A resolver's stator is turned in its seat until its signal reads zero, and must then stay there. Three of these parts hold it, each with one M3 screw.

- The datum is the machined face that the screws enter. They stand 31 mm from the motor's axis, 120° apart.
- The resolver's flange is 52.4 mm across, and its rear face is 3 mm above the datum. Behind it the body narrows to 46 mm.
- A circuit board lies 20 mm above the datum. A key reaches each screw through a 4 mm hole in it.
- With the screw loose, the resolver must turn freely. With it tight, vibration must not shift it.
- The fitter should not have to line the part up.
- 18,000 a year.

A round cleat needs no lining up, because it grips the same way at any angle. It can also be turned, drilled and parted from bar in one run, so I use free-cutting steel. It is tumbled and zinc plated.

The flange's edge is 4.8 mm from the screw's axis. The foot is 9 mm across and so clears it by 0.3 mm. The head is 14 mm across: its lip laps the flange by 2.2 mm and stops 1 mm short of the narrower body.

The foot is 2.85 mm deep under the lip, while the flange stands 3 mm high. The lip therefore lands first, with 0.15 mm left under the foot, so the clamp always presses on the flange. The head is 3 mm thick, and the hole is 3.4 mm.

The model, in build123d:

```python
"""Resolver clamp. A round cleat. Its lip, at z = 0, presses on the resolver's flange just before its foot meets the datum face, which lies at z = -3."""

from build123d import *

RESOLVER_SEAT = 42
RESOLVER_FACE = 56
RESOLVER_FLANGE = 17
CLAMP_D = 14
CLAMP_FOOT_D = 9
CLAMP_T = 3
CLAMP_NIP = 0.15
CLEARANCE = {3: 3.4, 4: 4.5, 5: 5.5}  # ISO 273 medium


def outline(points, plane=Plane.XY):
    """A face through points (u, v); a third number rounds that corner."""
    with BuildSketch(plane) as sketch:
        corners = [p[:2] for p in points]
        turn = sum(a[0] * b[1] - b[0] * a[1] for a, b in zip(corners, corners[1:] + corners[:1]))
        Polygon(*(corners if turn > 0 else corners[::-1]), align=None)
        for u, v, radius in (p for p in points if len(p) == 3):
            fillet(sketch.vertices().sort_by_distance((u, v, 0))[0], radius)
    return sketch.sketch


def section(points):
    """Half the section of a round piece, through points (radius, z)."""
    return outline(points, Plane.XZ)


CLAMP_DROP = RESOLVER_SEAT + RESOLVER_FLANGE - RESOLVER_FACE

hole, foot, rim, sole = CLEARANCE[3] / 2, CLAMP_FOOT_D / 2, CLAMP_D / 2, CLAMP_NIP - CLAMP_DROP
with BuildPart() as clamp:
    revolve(section([(hole, sole), (foot - 0.3, sole), (foot, sole + 0.3), (foot, 0), (rim - 0.3, 0), (rim, 0.3), (rim, CLAMP_T), (hole, CLAMP_T)]), Axis.Z)

result = clamp.part
```
